The two front wheels of a small robot car steer together through a link whose ball centres lie 144 mm apart, and this part is the link's middle. At each end it screws into a nylon ball end with an M3 thread, which takes 7 mm of it and whose mouth is 16.5 mm from the ball's centre; turning an end must adjust the wheels' toe. When the servo stalls at full lock, the link is pushed or pulled with 250 N; it works in the open, near floors that are sometimes wet, and 2,000 are needed a year.

Each end of the rod starts 16.5 less 7, or 9.5 mm, from its ball, so the length is 144 less 19 = 125 mm.

Pushing is the hard case, because a thin rod buckles. For 3 mm steel over 144 mm, π² x 193,000 x 3.98 / 144² gives about 365 N, half as much again as the load. A 2.5 mm rod would give way at about 176 N. Three millimetres is also the size on which an M3 thread can be cut directly.

Stainless wire stands wet floors without plating. It is bought bright, cut to length, chamfered by 0.3 mm and threaded at both ends. The threads run tight in the nylon, which locks them, and half a turn of one end changes the length by 0.25 mm.

The part in CadQuery (millimetres):

```python
"""Track rod, drawn upright along z; z = 0 is one end of the rod, 9.5 mm from its ball's centre."""

import cadquery as cq

KINGPIN_Y = 61
TRACK_ARM = (-16.5, 11)  # outboard of the kingpins, inside the rims: at lock the inner wheel turns 29 degrees and the outer 22, where Ackermann's rule gives 21
BALL_END_L = 16.5
ROD_D = 3
ROD_GRIP = 7
TRACK_ROD_L = 2 * (KINGPIN_Y + TRACK_ARM[1]) - 2 * (BALL_END_L - ROD_GRIP)

result = (
    cq.Workplane("XY")
    .circle(ROD_D / 2)
    .extrude(TRACK_ROD_L)
    .edges("%CIRCLE")
    .chamfer(0.3)
)
```
